We need the outer shell of a toy robot's right boot, large and rounded in style. Its datum is the point on the floor under the ankle axis, which runs fore and aft 36 mm up. A leg 7.6 mm wide and 8 mm deep enters from above, leaning 14° inward, and rolls ±11° from there about that axis. A separate sole closes the boot; its underside is 1.2 mm above the floor. The sole carries an ankle tower 11 mm wide and 39 mm high, and is held by three 2.2 mm thread-forming screws from below. They stand 27 mm outward at 13 mm in front and behind, and 5 mm inward at 14 mm in front, with seats 7.5 mm up. The ankle pin, with a 3.4 mm head, is pressed in from behind after the boot is on. The other boot's ankle comes as near as 49 mm. A child may pull with 70 N. 200,000 a year.

The shell hides the tower and takes knocks, so it is ABS with a 1.8 mm wall, moulded in one piece and open below.

Most of its bulk lies outward: it reaches about 38 mm from the ankle on that side but under 16 mm inward. Even with the legs closed, some 18 mm stays free between the boots. It is about 62 mm long.

The top opening is 11.4 mm wide for the rolling leg but only 8.8 mm fore and aft, where the leg does not move. The rim rises from 42 mm on the inner side to 49 mm further out. A shin plate, a heel counter and a stepped collar give relief; the wall is 2.6, 3 and 1.1 mm thick there.

Three bosses meet the sole's screw seats. If one screw had to hold the full 70 N, its thread would load the plastic with about 2 MPa. A 4 mm hole in the heel, widening backward, lets the pin and its head pass to the tower.

CAD program (CadQuery, mm):

```python
"""Boot right."""

import math
import cadquery as cq


def sin(degrees):
    return math.sin(math.radians(degrees))


def cos(degrees):
    return math.cos(math.radians(degrees))


def tan(degrees):
    return math.tan(math.radians(degrees))


DRAFT = 0.6
SCREW_PILOT = 1.7
BOSS_D = 4.4
ANKLE_HEIGHT = 36
RIVET_HEAD = (3.4, 0.7)
FOOT_ROWS = [(0, -14.4, 36.4, -30, 31, 3), (6, -14.2, 36.1, -29.7, 30.6, 3), (12, -13.6, 34.9, -28, 29.6, 3), (17, -12.7, 32.8, -24.5, 27.6, 3),
             (21, -11.6, 30, -19, 24.3, 3), (24, -9, 26, -12, 18, 2.8), (25.3, -4, 20, -5, 9, 2.5)]
SHAFT_ROWS = [(14, -11, 29.3, -15.6, 19, 3), (24, -10.3, 27.5, -14.5, 18, 3), (33, -9.7, 24.2, -13.5, 16, 3), (42, -9.2, 19.8, -12, 13.5, 3), (52, -8.7, 14, -9.6, 10.6, 3)]
BOOT_TOP = [(-25, 42), (7, 42, 9), (14, 49.4, 2), (25, 45)]
BOOT_COLLAR = [(-25, 38.2), (6, 38.2, 7), (13.2, 46), (13.2, 60), (-25, 60)]
SHIN_PLATE = [(-7, 12), (24.4, 12), (12.6, 42), (-6, 42)]
CREST_GROOVE, MOUTH_NOTCH = [(13.7, 48), (14.7, 50.5), (12.7, 50.5)], (5.8, 0.7)     # notch: outer end, half width
HEEL_COUNTER = [(-13.5, -2), (-11, 17.5, 4), (45, 17.5), (45, -2)]
BOOT_WALL = 1.8
BOOT_MOUTH = (-7.2, 4.2, -4.4, 4.4)
SOLE_Z = 1.2
SOLE_SCREWS, SOLE_SCREW_Z = [(27, -13), (27, 13), (-5, -14)], 7.5


def outline(points, plane, offset, grow=0.0):
    """The closed line round corners (u, v) or (u, v, radius), moved outward by grow."""
    flat = [cq.Vector(p[0], p[1]) for p in points]
    sense = 1 if sum(a.cross(b).z for a, b in zip(flat, flat[1:] + flat[:1])) > 0 else -1
    sketch = cq.Workplane(plane).workplane(offset=offset)
    for k, p in enumerate(flat):
        a, b = (p - flat[k - 1]).normalized(), (flat[(k + 1) % len(flat)] - p).normalized()
        p = p + cq.Vector(a.y + b.y, -a.x - b.x) * (sense * grow / (1 + a.dot(b)))
        turn = math.atan2(a.cross(b).z, a.dot(b))
        corner = [p]
        if len(points[k]) > 2:
            radius = max(points[k][2] + grow * math.copysign(1, turn * sense), 0.1)
            leg, rise = radius * math.tan(abs(turn) / 2), radius * (1 / math.cos(turn / 2) - 1)
            corner = [p - a * leg, p + (b - a).normalized() * rise, p + b * leg]
        start = corner[0]
        sketch = sketch.lineTo(start.x, start.y) if k else sketch.moveTo(start.x, start.y)
        if len(corner) > 1:
            sketch = sketch.threePointArc((corner[1].x, corner[1].y), (corner[2].x, corner[2].y))
    return sketch.close()


def prism(points, axis, start, end, grow=0.0):
    """The outline drawn out from start to end along the axis: x takes (y, z), y takes (x, z), z takes (x, y)."""
    plane, way = {"x": ("YZ", 1), "y": ("XZ", -1), "z": ("XY", 1)}[axis]
    return outline(points, plane, way * start, grow).extrude(way * (end - start))


def turned(profile, axis="z", at=(0, 0)):
    """A profile of (radius, place along the axis), revolved about the line through at."""
    ring = cq.Workplane("XZ").polyline(profile).close().revolve(360, (0, 0, 0), (0, 1, 0))
    if axis == "y":
        plane = cq.Plane(origin=(at[0], 0, at[1]), xDir=(0.6, 0, 0.8), normal=(0, 1, 0))
    else:
        plane = cq.Plane(origin=(at[0], at[1], 0), xDir=(0.6, 0.8, 0), normal=(0, 0, 1))
    return cq.Workplane(obj=ring.val().moved(cq.Location(plane)))


def post(axis, at, start, end, d, draft=0.0):
    """A round post or hole, d across at start, narrowing by the draft angle."""
    return turned([(0, start), (d / 2, start), (d / 2 - abs(end - start) * tan(draft), end), (0, end)], axis, at)


def oblong(u0, u1, v0, v1, radius=0.0):
    return [(u, v, radius) if radius else (u, v) for u, v in ((u0, v0), (u1, v0), (u1, v1), (u0, v1))]


def block(x0, x1, y0, y1, z0, z1):
    return prism(oblong(x0, x1, y0, y1), "z", z0, z1)


def arch(z, x0, x1, y, depth, n, lean):
    """Half a superellipse at height z, from x1 to x0 on the line y; n is how full it is, and lean its draft at that line."""
    x, half, lean = (x0 + x1) / 2, (x1 - x0) / 2, min(lean * abs(depth), 0.2 * (x1 - x0))
    turns = [k * 180 / 240 for k in range(241)]
    rise = [sin(t) ** (2 / n) if 0 < t < 180 else 0 for t in turns]
    fine = [(x + (half - lean * r) * math.copysign(abs(cos(t)) ** (2 / n), cos(t)), y + depth * r, z) for t, r in zip(turns, rise)]
    run = [0]
    for a, b in zip(fine, fine[1:]):
        run.append(run[-1] + math.dist(a, b))
    points = [cq.Vector(*fine[0])]
    for k in range(1, 12):
        s = run[-1] * k / 12
        i = sum(r <= s for r in run) - 1
        a, b = cq.Vector(*fine[i]), cq.Vector(*fine[i + 1])
        points.append(a + (b - a) * ((s - run[i]) / (run[i + 1] - run[i])))
    points.append(cq.Vector(*fine[-1]))
    ways = [cq.Vector(-lean, way * depth, 0).normalized() * (run[-1] / 12) for way in (1, -1)]
    return cq.Edge.makeSpline(points, tangents=ways, parameters=list(range(13)), scale=False)


def evened(rows, grow, count):
    """Rows at even steps on curves through the given ones that never overshoot, moved outward by grow."""
    steps = [math.hypot(b[0] - a[0], max(abs(v - u) for u, v in zip(a[1:5], b[1:5]))) for a, b in zip(rows, rows[1:])]
    rates = [[(v - u) / h for u, v in zip(a, b)] for a, b, h in zip(rows, rows[1:], steps)]
    slopes = [rates[0], *([2 * p * q / (p + q) if p * q > 0 else 0 for p, q in zip(a, b)] for a, b in zip(rates, rates[1:])), rates[-1]]
    laid, out = [], []
    for i in range(count):
        s, k = i * sum(steps) / (count - 1), 0
        while k < len(steps) - 1 and s > steps[k]:
            s, k = s - steps[k], k + 1
        t, h = s / steps[k], steps[k]
        laid.append([(1 + 2 * t) * (1 - t) ** 2 * a + t * (1 - t) ** 2 * h * p + t * t * (3 - 2 * t) * b + t * t * (t - 1) * h * q
                     for a, b, p, q in zip(rows[k], rows[k + 1], slopes[k], slopes[k + 1])])
    for k, row in enumerate(laid):
        a, b = laid[max(k - 1, 0)], laid[min(k + 1, count - 1)]
        flare = [way * (b[i] - a[i]) / (b[0] - a[0]) for i, way in zip((1, 2, 3, 4), (-1, 1, -1, 1))]
        lift = -grow * math.sin(math.atan(sum(flare) / 4))
        sizes = [row[i] + way * (grow * math.hypot(1, s) + s * lift) for i, way, s in zip((1, 2, 3, 4), (-1, 1, -1, 1), flare)]
        out.append((row[0] + lift, *sizes, row[5]))
    return out


def skin(rows, grow=0.0, count=16, draft=1.5):
    """A smooth solid along z through rows (z, x0, x1, y0, y1, fullness)."""
    wires = []
    for z, x0, x1, y0, y1, n in evened(rows, grow, count):
        wires.append(cq.Wire.assembleEdges([arch(z, x0, x1, (y0 + y1) / 2, way * (y1 - y0) / 2, n, tan(draft)) for way in (1, -1)]))
    return cq.Workplane(obj=cq.Solid.makeLoft(wires))


def boss(axis, at, top, root):
    return post(axis, at, top, root, BOSS_D, -DRAFT)


def pilot(axis, at, top, depth):
    """The drafted hole for a thread-forming screw, with its lead-in."""
    mouth, end = SCREW_PILOT / 2 + 0.04, top + depth
    return turned([(0, top - 1), (mouth + 0.3, top - 1), (mouth + 0.3, top), (mouth, top + 0.3), (mouth - depth * tan(DRAFT), end), (0, end)], axis, at)


def foot_skin(grow):
    return skin(FOOT_ROWS, grow, count=12)


def shaft_skin(grow):
    return skin(SHAFT_ROWS, grow, count=8)


def boot_body(grow):
    top = prism([*BOOT_TOP, (45, 20), (45, -5), (-25, -5)], "y", -50, 50, grow=grow)
    return foot_skin(grow).union(shaft_skin(grow).intersect(top, clean=False), clean=False)


def heel_hole(end):
    return post("y", (0, ANKLE_HEIGHT), 8, end, RIVET_HEAD[0] + 0.6, -DRAFT)


def make_boot_left():
    # shin plate, heel counter, and the step of the collar with its groove over the crest
    shin = shaft_skin(0.8).intersect(prism(SHIN_PLATE, "y", -3, -30), clean=False)
    heel = foot_skin(1.2).intersect(prism(HEEL_COUNTER, "x", -30, 50), clean=False)
    collar = prism(BOOT_COLLAR, "y", -30, 30).cut(shaft_skin(-0.7), clean=False)
    boot = (
        boot_body(0)
        .union(shin, clean=False)
        .union(heel, clean=False)
        .cut(collar, clean=False)
        .cut(prism(CREST_GROOVE, "y", -30, 30), clean=False)
        .cut(boot_body(-BOOT_WALL), clean=False)
        .cut(block(-50, 60, -50, 50, -10, SOLE_Z), clean=False)
        .cut(prism(oblong(*BOOT_MOUTH, 0.6), "z", ANKLE_HEIGHT, 55), clean=False)
        .cut(prism(oblong(0, MOUTH_NOTCH[0], -MOUTH_NOTCH[1], MOUTH_NOTCH[1]), "z", ANKLE_HEIGHT, 55), clean=False)
    )
    # bosses for the sole, and the hole that the ankle pin is pressed in through
    bound = foot_skin(-0.9)
    for at in SOLE_SCREWS:
        boot = boot.union(boss("z", at, SOLE_SCREW_Z, 30).intersect(bound, clean=False), clean=False)
    for at in SOLE_SCREWS:
        boot = boot.cut(pilot("z", at, SOLE_SCREW_Z, 8), clean=False)
    return boot.cut(heel_hole(30), clean=False)


part = make_boot_left()

result = part.mirror("YZ")
```
